We need the emitter's polarising film for a small reflector sensor, one per sensor and 100,000 a year.

It lies on the flat front of a round lens plate, 11.4 mm across. A black divider, 1.0 mm thick, crosses the plate's centre. The emitter's beam is 4.1 mm wide and centred 2.7 mm from the plate's centre, square to the divider; the film must cover all of it. The window is 0.5 mm ahead of the plate and must not be touched.

The film must pass light polarised square to the divider, within 1°. It is placed by hand in a jig, without measuring. A second film, for the receiver, covers the plate's other half with its axis turned by 90°. That one has corners of 1.5 mm radius, and the two must not be confused.

The film's outline has to carry its angle, because the polarising axis can't be seen. I die-cut it from self-adhesive acetate polarising film, which sticks to the lens plate, as part of an 11.2 mm disc, with one straight edge exactly square to the axis. The edge is about 10 mm long, so an error of 0.1 mm from end to end in the jig turns the film by only 0.6°.

The straight edge lies 0.6 mm from the disc's centre. That clears the divider by 0.1 mm and still covers the beam, whose edge is at 0.65 mm. The round edge stays 0.1 mm inside the lens plate.

A thickness of 0.2 mm, adhesive included, leaves 0.3 mm to the window. The two corners have a radius of 0.5 mm, which can be told by eye from the receiver film's 1.5 mm.

The part in CadQuery (millimetres):

```python
"""Polariser. The emitter's film: its axis is square to the straight edge."""

import math

import cadquery as cq

FILM_D = 11.2
FILM_T = 0.2
POLARISER_CORNER = 0.5
DIVIDER_T = 1
PLAY = 0.1
corner = POLARISER_CORNER

edge_x = DIVIDER_T / 2 + PLAY
half_chord = math.sqrt((FILM_D / 2) ** 2 - edge_x**2)

film = (
    cq.Workplane("XY")
    .moveTo(edge_x, -half_chord)
    .threePointArc((FILM_D / 2, 0), (edge_x, half_chord))
    .close()
    .extrude(FILM_T)
    .edges("|Z")
    .fillet(corner)
)

result = film
```
